- Carries an air rotary actuator behind a hanger, in line with the shaft that it turns.
- Datum: shaft axis; z = 0 is the hanger's outer face, z away from it.
- Hanger: 80 mm wide, ending 40 mm below the axis; M5 threads at x = ±30, y = ±28.
- Shaft bearing: outer ring 52 mm diameter, stands 3 mm proud of the hanger and must be held in. Nothing may touch it inside 46 mm diameter.
- Coupling between shaft and actuator: up to 56 mm diameter, turns between z = 7 and the actuator.
- Actuator: mounting face at z = 40, centring boss 64 mm diameter and 4 mm long, M8 screws at x = ±52, passing through its body.
- Loads: 5.5 N m of torque either way; about 2 kg overhung, centred near z = 63.
- 40 a year.

Shaft and actuator must share one axis, so the part centres on what is already there. A 52 mm seat fits over the proud bearing ring, and a 64 mm bore takes the actuator's boss. Between them a 2.5 mm lip, open to 46 mm, keeps the outer ring in place.

The coupling needs the depth, so the block is 40 mm thick. Its 64 mm bore leaves 4 mm round the 56 mm coupling. I mill it from 6061-T6 plate in two set-ups.

In plan it is 80 mm wide like the hanger, and runs out to a rounded point on each side to reach the actuator's screws at ±52. Those M8 threads are 22 mm long from the actuator's face; below them the holes are opened to 9 mm.

Four long M5 screws, sunk in counterbores, hold it to the hanger. The torque puts 5.5 / (4 x 0.041) = 34 N of shear on each.

The part in CadQuery (millimetres):

```python
"""Rotary adapter."""

import cadquery as cq

THREAD = {4: (0.7, 3.3, 4.5, 8, 4.5), 5: (0.8, 4.2, 5.5, 10, 5.5), 6: (1, 5, 6.6, 11, 6.5), 8: (1.25, 6.8, 9, 15, 8.5), 10: (1.5, 8.5, 11, 18, 10.5)}
LEAD_IN = 0.5
RIGHT_W = 80
RIGHT_HANGER_T = 15
SWIVEL_BEARING = (25, 52, 15, 33.6)  # 6205
ABUTMENT_D = 46
BEARING_SHOULDER = 3
BEARING_PROUD = BEARING_SHOULDER + SWIVEL_BEARING[2] - RIGHT_HANGER_T
BEARING_BOLTS = [(x, z) for x in (-30, 30) for z in (-28, 28)]
ADAPTER_L, ADAPTER_T, RETAINER_LIP, ADAPTER_BORE, ROTARY_BOLTS, ROTARY_THREAD = 150, 40, 2.5, 64, 52, 22


def seat(body, face, d, depth):
    """H7 bores with a lead-in."""
    return (
        body.faces(face).workplane(origin=(0, 0, 0)).hole(d, depth)
        .faces(face).edges(cq.selectors.RadiusNthSelector(-1)).chamfer(LEAD_IN)
    )


side, tip = RIGHT_W / 2, ADAPTER_L / 2
rotary_spots = [(-ROTARY_BOLTS, 0), (ROTARY_BOLTS, 0)]

part = (
    cq.Workplane("XY")
    .polyline([(-tip, 0), (-side, -side), (side, -side), (tip, 0), (side, side), (-side, side)])
    .close()
    .extrude(ADAPTER_T)
    .edges("|Z").fillet(3)
)
part = seat(part, "<Z", SWIVEL_BEARING[1], BEARING_PROUD)
part = seat(part, ">Z", ADAPTER_BORE, ADAPTER_T - BEARING_PROUD - RETAINER_LIP)  # centres the actuator's boss
part = (
    part.faces("<Z").workplane(origin=(0, 0, 0)).hole(ABUTMENT_D)
    .faces(">Z").workplane(origin=(0, 0, 0))
    .pushPoints(BEARING_BOLTS).cboreHole(THREAD[5][2], *THREAD[5][3:])
    .faces(">Z").workplane(origin=(0, 0, 0))
    .pushPoints(rotary_spots).hole(8)
    .faces("<Z").workplane(origin=(0, 0, 0))
    .pushPoints(rotary_spots).hole(THREAD[8][2], ADAPTER_T - ROTARY_THREAD)
)

result = part
```
